Upper housing of a hand-steered vacuum lifter; 300 a year. It closes the cylinder, guides the lifting spindle and carries two handles. Heights are from the cylinder's top face.

- **Cylinder:** flange 275 mm, twelve M6 threads on 255 mm, register 240 mm wide and 5 deep. On the register's floor lies a diaphragm lip, to be clamped to 1.6 mm.
- **Spindle, 52 mm:** its bush, 62 mm outside, sits from 42 to 107; a 60 mm wiper from 107 to 112.
- **Piston inside:** rises to 73 within 211 mm diameter, and to 79 within 178 mm. Its crown has a 148 mm hole, open down to the end stop and its screw heads.
- **End stop:** a 76 mm rubber ring arrives at 39, pushing up with at most 3.1 kN. Screw heads round it leave a 78 mm circle free, up to 44.
- **Handles:** two, opposite, on a 232 mm wall. Each has two M6 screws in 10 mm pins, 152 apart at height 90, and bears 250 N at 142 mm from the axis.
- **Air:** 314 mm² or more, without letting rain in.
- **Above:** shackle lugs at 129.

This is a deep cup with a hub hanging in it. Cut from solid, it would start as a 19 kg disc, and 300 a year don't pay for a die. So it is sand-cast in A356, then turned, drilled and painted.

- **Spigot:** it reaches 3.4 mm into the 5 mm register, which leaves the 1.6 mm for the diaphragm.
- **Hub:** its nose ends at 39 mm as the piston's stop. At 74 mm diameter it passes inside the screw heads with about 2 mm to spare.
- **Roof:** 8 mm thick. Six ribs deepen it to 20 mm at the hub, where the 3.1 kN comes in.
- **Wall:** about 5.5 mm above the flange, growing to 8 mm at the roof through 2 degrees of draft.
- **Handle threads:** the wall is too thin for them, so four pads under the roof hold 14 mm of M6 thread.
- **Vents:** six 9 mm bores give 380 mm². They rise inward at 40 degrees, so rain runs back out.

CAD program (CadQuery, mm):

```python
"""Top housing."""

from math import radians, tan
import cadquery as cq

CLEAR = {3: 3.4, 4: 4.5, 6: 6.6, 10: 11}  # clearance holes
CORE = {3: 2.5, 4: 3.3, 5: 4.2, 6: 5, 10: 8.5}  # tap drills
DRAFT = 2
SLOPE = tan(radians(DRAFT))
FLOOR = 16
BARREL_D = 232
FLANGE_D = 275
SEAM_Z = 209
UPPER_T = 12
FLANGE_PCD, FLANGE_SCREWS, HEAD_SEAT_D, HEAD_SEAT = 255, 12, 11, 6.5
REGISTER_D, REGISTER_DEEP, REGISTER_PLAY = 240, 5, 0.15
TOP_H, HUB_D, HUB_H, HUB_HOLE = 101, 90, 13, 54
ROOF_T, MOUTH_D, NOSE_D = 8, 222, 74
RIBS, RIB_END, RIB_H, RIB_W, RIB_R = 6, 111, 12, 20, 3
VENT_D, VENT_H, VENT_RISE, VENT_DEEP = 10, 72, 40, 16  # drilled uphill to keep rain out
VENT_SPOT, VENT_DRILL = 4.5, 9  # each mouth is a spot face, on whose floor the drill starts square
EDGE_BREAK = 0.5  # chamfers where a hand meets the hub and the screws' seats
GRIP_W = 168
GRIP_LEG = 16
GRIP_H = 90
GRIP_SPOT, GRIP_THREAD, GRIP_PAD_D, GRIP_PAD_H, GRIP_PAD_AT = 78, 14, 28, 18, (72, 68)  # tapped pads under the roof
DOWEL_D = 10
DOWEL_L = 20
GRIP_X = (GRIP_W - GRIP_LEG) / 2
CLAMP_GAP = 1.6
STROKE = 145
LEDGE_H = 29
STOP_T = 8
BUFFER_T = 5
COLLAR_T = 12
TAKE_UP = 31
PTFE_T = 2  # the collar turns on a PTFE washer, so that a slewing load doesn't wring the diaphragm
BUSH_D = 62
BUSH_EDGE = 0.5
BUSH_LEAD = 3
WIPER_D = 60
WIPER_H = 5
WIPER_LIP = 2
CAGE_H = LEDGE_H + COLLAR_T + PTFE_T + TAKE_UP
NOSE_H, BUSH_SEAT_H = FLOOR + CAGE_H + STOP_T + BUFFER_T + STROKE - SEAM_Z, TOP_H + HUB_H - WIPER_LIP - WIPER_H


def section(corners):
    """A closed outline; a third number rounds that corner."""
    sketch = cq.Sketch().polygon([c[:2] for c in corners + corners[:1]])
    for u, v, radius in (c for c in corners if len(c) == 3):
        sketch = sketch.vertices(cq.selectors.NearestToPointSelector((u, v, 0))).fillet(radius).reset()
    return sketch


def turned(corners):
    """The solid of revolution about Z of that half section."""
    return cq.Workplane("XZ").placeSketch(section(corners)).revolve(360, (0, 0, 0), (0, 1, 0))


def tapped_hole(m, thread):
    """A blind thread at its major diameter, downward from the origin, and the tap drill's run beyond it."""
    r, drilled = CORE[m] / 2, thread + 3 * (m - CORE[m])
    return turned([(0, 0), (m / 2, 0), (m / 2, -thread), (r, -thread), (r, -drilled), (0, -drilled - 0.6 * r)])


def at_ribs(body):
    """Copies of a body, one at the angle of each rib."""
    shape = body.val()
    return cq.Workplane("XY").polarArray(0, 90, 360, RIBS).eachpoint(lambda loc: shape.moved(loc))


SPIGOT_H, CEILING, HUB_TOP = CLAMP_GAP - REGISTER_DEEP, TOP_H - ROOF_T, TOP_H + HUB_H
TOP_FLANGE = [(MOUTH_D / 2, SPIGOT_H), ((REGISTER_D - REGISTER_PLAY) / 2, SPIGOT_H, 0.8), ((REGISTER_D - REGISTER_PLAY) / 2, 0), (FLANGE_D / 2, 0, 0.8)]
TOP_WALL = [(FLANGE_D / 2, UPPER_T, 1.5), (BARREL_D / 2, UPPER_T, 3), (BARREL_D / 2, TOP_H, 3)]
TOP_HUB = [(HUB_D / 2 + SLOPE * HUB_H, TOP_H, 5), (HUB_D / 2, HUB_TOP - EDGE_BREAK), (HUB_D / 2 - EDGE_BREAK, HUB_TOP), (HUB_HOLE / 2 + EDGE_BREAK, HUB_TOP)]
TOP_BORE = [(HUB_HOLE / 2, HUB_TOP - EDGE_BREAK), (HUB_HOLE / 2, BUSH_SEAT_H + WIPER_H), (WIPER_D / 2, BUSH_SEAT_H + WIPER_H), (WIPER_D / 2, BUSH_SEAT_H),
            (BUSH_D / 2, BUSH_SEAT_H), (BUSH_D / 2, NOSE_H + BUSH_LEAD), (BUSH_D / 2 + BUSH_EDGE, NOSE_H)]
TOP_INSIDE = [(NOSE_D / 2, NOSE_H), (NOSE_D / 2 + SLOPE * (CEILING - NOSE_H), CEILING, 5), (MOUTH_D / 2 - SLOPE * (CEILING - SPIGOT_H), CEILING, 5)]


def top_casting(corners):
    """The cup of that half section, with its ribs and the pads for the handles' screws."""
    ridge = cq.Vector(HUB_D / 2 - RIB_END, 0, RIB_H)
    run_in = RIB_H / tan(radians(60))
    flank = section([(-RIB_W / 2, -RIB_H), (RIB_W / 2, -RIB_H), (RIB_W / 2 - run_in, 0, RIB_R), (run_in - RIB_W / 2, 0, RIB_R)])
    rib = (
        cq.Workplane(cq.Plane(origin=(RIB_END, 0, TOP_H), xDir=(0, 1, 0), normal=ridge * -1))
        .placeSketch(flank)
        .extrude(-ridge.Length - 4)
        .cut(cq.Workplane("XY").box(2 * FLANGE_D, 2 * FLANGE_D, TOP_H - 1, centered=(True, True, False)))
    )
    pad = cq.Solid.makeCone(GRIP_PAD_D / 2, GRIP_PAD_D / 2 + SLOPE * GRIP_PAD_H, GRIP_PAD_H)
    pads = (
        cq.Workplane("XY")
        .rarray(2 * GRIP_PAD_AT[0], 2 * GRIP_PAD_AT[1], 2, 2)
        .eachpoint(lambda loc: pad.moved(loc))
        .translate((0, 0, GRIP_H - GRIP_PAD_H / 2))
    )
    return (
        turned(corners)
        .union(at_ribs(rib))
        .edges("%LINE")
        .filter(lambda e: abs(e.Center().z - TOP_H) < 0.1)
        .fillet(RIB_R)
        .union(pads)
    )


housing = (
    top_casting(TOP_FLANGE + TOP_WALL + TOP_HUB + TOP_BORE + TOP_INSIDE)
    .copyWorkplane(cq.Workplane("XY", origin=(0, 0, UPPER_T)))
    .polarArray(FLANGE_PCD / 2, 0, 360, FLANGE_SCREWS)
    .cboreHole(CLEAR[6], HEAD_SEAT_D, HEAD_SEAT, UPPER_T + 1)
    .edges("%CIRCLE")
    .filter(lambda e: abs(e.Center().z - UPPER_T) < 0.1 and e.radius() < HEAD_SEAT_D)
    .chamfer(EDGE_BREAK)
)

# tumbling breaks the edges of the vents' oval mouths
vent = (
    cq.Workplane("XY")
    .circle(VENT_DRILL / 2)
    .extrude(-VENT_DEEP)
    .union(cq.Workplane("XY", origin=(0, 0, -VENT_SPOT)).circle(VENT_D / 2).extrude(VENT_SPOT + VENT_DEEP))
    .rotate((0, 0, 0), (0, 1, 0), 90 + VENT_RISE)
    .translate((BARREL_D / 2, 0, VENT_H))
)
housing = housing.cut(at_ribs(vent))

blind = tapped_hole(6, GRIP_THREAD).union(cq.Workplane("XY").circle(DOWEL_D / 2).extrude(DOWEL_L))
grip_holes = (
    cq.Workplane("XZ", origin=(0, -GRIP_SPOT, GRIP_H))
    .pushPoints([(-GRIP_X, 0), (GRIP_X, 0)])
    .eachpoint(lambda loc: blind.val().moved(loc), useLocalCoordinates=True)
)
housing = housing.cut(grip_holes).cut(grip_holes.rotate((0, 0, 0), (0, 0, 1), 180))

result = housing
```
